- Two of these per machine carry two weighed treadmill frames on load cells. One design must fit front and rear.
- Datum: machine's middle (y), beam's centreline (x), beam's underside (z).
- Ends rest on side boxes and take M8 screws from below at x = ±19, y = ±596 and ±628.
- Upright cell rods, 20 mm thick with an M10 stud below, stand at y = ±56 and ±520 in the front beam and at y = ±270 in the rear one. The cells' undersides are at z = 100. Rods must be free to find their place sideways.
- In the rear beam only, a lengthwise cell is held by an M12 screw in the +x wall at y = ±520, z = 30.
- Two lugs for the sideways cells, 20 mm thick, are welded to the +x wall at y = ±275, at z = 32 in front and z = 68 at the rear. The front beam is turned half round, so +x points outward on both.
- Motor cables in 32 mm conduit cross at y = ±330, z = 72.
- The beam's ends pass windows 84 mm wide and 103 mm high.
- Worst load: 4,200 N on one rod. Any give spoils the reading.
- 50 a year.

Stiffness decides here. I take S355 box tube, 80 x 100 x 6, sawn to 1,280 mm; it passes the windows with 2 mm each side. With 4,200 N on the rod at y = 56 it sinks 0.27 mm between its seats, and that bending puts 31 MPa on the section across the holes. The 6 mm floor also bends between the side walls under the rod: roughly 0.05 mm more, and some 200 MPa at the edge of the 13 mm hole, which about doubles the stress there. That is under two thirds of the steel's yield of 355 MPa.

The upright rods stand inside the beam, on its floor. That lets them be long without lifting the cells. Their studs pass through 13 mm holes, which leave 1.5 mm all round for settling before the nut is tightened, and the top wall has 25 mm holes that the rods never touch.

The M12 screw has to go in from inside the tube, so the wall opposite its 14 mm hole has a 22 mm one for head and key. The end screws go into threads in the 6 mm floor. Every hole is made on both halves and for both ends' cells, so there is one beam to stock. Only the height at which the lugs are then welded on tells front from rear.

The model, in build123d:

```python
"""Cross beam. The upright flexures stand inside it, on its floor, in holes that let them find their place."""

from build123d import *

MOTOR_Y = 495
MOTOR_SOCKET = (86, 165)  # from the axis, behind the flange
FRAME_Y = (21, 555)
BEAM_Y = 640
BEAM_Z = 320
BEAM_W = 80
BEAM_H = 100
BEAM_T = 6
BEAM_SCREWS = [(x, y) for x in (-19, 19) for y in (596, 628)]
UPRIGHT_D = 20
LUG_REACH = 35
INNER_CELL_Y, OUTER_CELL_Y = FRAME_Y[0] + LUG_REACH, FRAME_Y[1] - LUG_REACH
UPRIGHT_CELLS = [(-1, INNER_CELL_Y), (-1, OUTER_CELL_Y), (1, 270)]  # end, y
LONG_CELL = (OUTER_CELL_Y, 350)
CABLE_WAY = (MOTOR_Y - MOTOR_SOCKET[1], 392)
CABLE_WAY_D = 32
ON = (Align.CENTER, Align.CENTER, Align.MIN)
SIDES = {-1: "left", 1: "right"}


def box_section(width, height, wall):
    RectangleRounded(width, height, 2 * wall)
    RectangleRounded(width - 2 * wall, height - 2 * wall, wall, mode=Mode.SUBTRACT)


def barrel(diameter, z0, z1, points=((0, 0),), plane=Plane.XY, mode=Mode.ADD):
    """Cylinders from z0 to z1 along the normal of a plane."""
    with Locations(*[plane.location * Pos(x, y, z0) for x, y in points]):
        Cylinder(diameter / 2, z1 - z0, align=ON, mode=mode)


def bore(diameter, z0, z1, points=((0, 0),), plane=Plane.XY):
    barrel(diameter, z0, z1, points, plane, Mode.SUBTRACT)


uprights = [(0, s * y) for _, y in UPRIGHT_CELLS for s in SIDES]
both = lambda y, z: [(s * y, z - BEAM_Z) for s in SIDES]
with BuildPart() as beam:
    with BuildSketch(Plane.XZ):
        with Locations((0, BEAM_H / 2)):
            box_section(BEAM_W, BEAM_H, BEAM_T)
    extrude(amount=BEAM_Y, both=True)
    bore(13, 0, BEAM_T, uprights)
    bore(UPRIGHT_D + 5, BEAM_H - BEAM_T, BEAM_H, uprights)
    bore(8, 0, BEAM_T, [(x, s * y) for x, y in BEAM_SCREWS for s in SIDES])
    bore(CABLE_WAY_D, -BEAM_W, BEAM_W, both(*CABLE_WAY), Plane.YZ)
    bore(14, 0, BEAM_W, both(*LONG_CELL), Plane.YZ)
    bore(22, -BEAM_W, 0, both(*LONG_CELL), Plane.YZ)  # for the screw and its key

result = beam.part
```
